- Houses a drawn cup needle bearing, 20 x 26 x 12 mm, where a shaft meets a 4 mm steel plate of a welded breaker frame. Two serve the main shaft's ends and one the camshaft.
- Datum: the plate's outer face, with depths measured inward. The plate has a 32 mm hole.
- At 17 mm depth a ring on the shaft, at least 29.9 mm across, limits its end play.
- On the main shaft a plastic cap closes the outer end. Its sprung skirt goes 4.4 mm deep, with a barb 26.7 mm across that catches from 2.5 mm.
- Worst load, on the camshaft: a spring pulls 2,090 N on an overhung crank, 180 mm from the far bearing. The bearings are 124 mm apart.
- Welding distorts the frame, yet the bearings of each shaft must line up.
- 4,500 a year, for indoor use.

A drawn cup bearing takes its roundness from its housing, and a 4 mm plate is too thin to hold one 12 mm long. So each bearing gets a turned boss of S235, which can be welded into the plate.

The overhung crank loads the bearing with 2,090 x 180/124, about 3.0 kN. The boss is 35 mm across, which leaves 4.5 mm of steel round the cup. A 31.9 mm spigot centres it in the plate's hole, and the shoulder behind sets its depth.

The length of 16.8 mm comes from what lies inside. The cap's skirt needs the first 4.4 mm, and the bearing fills the last 12, with 0.4 mm between. That leaves 0.2 mm to the ring on the shaft. A groove 27 mm across, from 2.4 to 4.4 mm deep, takes the barb. All three bosses have it, so one part serves both shafts.

The blank carries stock in the bore and on the inner face. Both are machined after welding, which lines up the bearings.

The part in CadQuery (millimetres):

```python
"""Bearing boss."""

import cadquery as cq

CUP_TIGHT = 0.018
FRAME_T = 4
BOSS_D, BOSS_SEAT, BOSS_L = 35, 32, 16.8
CAP_GROOVE, CAP_GROOVE_D = (2.4, 4.4), 27
NEEDLE_OD = 26

seat, r = BOSS_SEAT / 2 - 0.05, BOSS_D / 2
blank = (
    cq.Workplane("XZ")
    .polyline([
        (0, 0),
        (seat - 0.5, 0),
        (seat, 0.5),
        (seat, FRAME_T),
        (r, FRAME_T),
        (r, BOSS_L - 0.5),
        (r - 0.5, BOSS_L),
        (0, BOSS_L),
    ])
    .close()
    .revolve(360, (0, 0), (0, 1))
    .faces(">Z")
    .workplane()
    .hole(NEEDLE_OD - CUP_TIGHT)
)

groove = (
    cq.Workplane("XY", origin=(0, 0, CAP_GROOVE[0]))
    .circle(CAP_GROOVE_D / 2)
    .extrude(CAP_GROOVE[1] - CAP_GROOVE[0])
)
housing = blank.cut(groove)

result = housing
```
